The crew lowers a pipe crawler into a manhole on a rope with a hook. The hook takes this hoop, which otherwise lies on the crawler's roof.

Datum: the hoop's pivot axis, at the crawler's centre plane.

- Pivots: one fixed 10 mm shoulder each side. The free gap on it runs from 58.3 to 62.5 mm out.
- Pivot screw heads: 17 mm in diameter, from 62.5 to 71 mm out.
- Roof: 92 mm wide, 5 mm above the axis, running back from the pivots. A badge starts 159 mm behind them.
- Motion: by hand, from lying on the roof to past upright.
- Load: 300 N at the hook, without lasting bend.
- Wet, gritty, handled with gloves. 200 a year.

The gap on the pivots takes 4 mm of metal, so the whole hoop is a 4 mm strip, 6 mm high, with a 17 mm eye at each end and 10.3 mm holes.

The strip has to pass the screw heads. It runs straight past the pivot, then joggles outward at 55 degrees; the bend starts about 10 mm from the pivot, clear of the head's 8.5 mm radius. From there it runs 75 mm out and closes in a half circle, whose crown is 148 mm from the axis, short of the badge.

At the crown, counting no sideways help from the pivots, 150 N × 60.4 mm / 16 mm³ gives 566 MPa. Soft stainless would stay bent, its crown drawn to a point and its arms pulled inward, so I take 420 and harden it to spring temper. That comes last: the strip is laser-cut, joggled on the brake, rolled and drilled while soft.

The model, in build123d:

```python
"""Lifting hoop. A strip with an eye at each end, joggled and rolled; the lowering rope's hook takes it."""

from math import radians, tan
from build123d import *

BAIL_T, BAIL_H, BAIL_EYE, BAIL_R, BAIL_JOG, BAIL_JOG_ANGLE, BAIL_BEND, BAIL_CENTRE = 4, 6, 17, 75, 14, 55, 6, 73
LINK_T = 5
LINK_OUT = 51.2
PIVOT_D = 10
PIVOT_WASHER = (10.5, 20, 2)
PIVOT_PLAY = 0.1


def facing(normal, at=0):
    """The plane square to a side of a piece, with that coordinate: (x, y) on top, (x, z) on the flanks, (y, z) on the ends.
    One of the two runs backward on -Z, +Y and -X."""
    x_dir, z_dir = {"+Z": ((1, 0, 0), (0, 0, 1)), "-Z": ((1, 0, 0), (0, 0, -1)), "-Y": ((1, 0, 0), (0, -1, 0)), "+Y": ((1, 0, 0), (0, 1, 0)),
                    "+X": ((0, 1, 0), (1, 0, 0)), "-X": ((0, -1, 0), (-1, 0, 0))}[normal]
    return Plane([abs(c) * at for c in z_dir], x_dir, z_dir)


BAIL_OUT = LINK_OUT + LINK_T + PIVOT_WASHER[2]
BAIL_Y = BAIL_OUT + BAIL_T / 2 + 2 * PIVOT_PLAY

jog = BAIL_JOG + (BAIL_R - BAIL_Y) / tan(radians(BAIL_JOG_ANGLE))
with BuildPart() as hoop:
    with BuildLine(mode=Mode.PRIVATE) as path:
        for s in (-1, 1):
            FilletPolyline((0, s * BAIL_Y), (BAIL_JOG, s * BAIL_Y), (jog, s * BAIL_R), (BAIL_CENTRE, s * BAIL_R), radius=BAIL_BEND + BAIL_T / 2)
        ThreePointArc((BAIL_CENTRE, -BAIL_R), (BAIL_CENTRE + BAIL_R, 0), (BAIL_CENTRE, BAIL_R))
    with BuildSketch(Plane.YZ):
        with Locations((-BAIL_Y, 0)):
            Rectangle(BAIL_T, BAIL_H)
    sweep(path=path.wire())
    with Locations(*[facing("-Y", s * BAIL_Y) for s in (-1, 1)]):
        Cylinder(BAIL_EYE / 2, BAIL_T)
        Cylinder(PIVOT_D / 2 + 0.15, BAIL_T, mode=Mode.SUBTRACT)

result = hoop.part
```
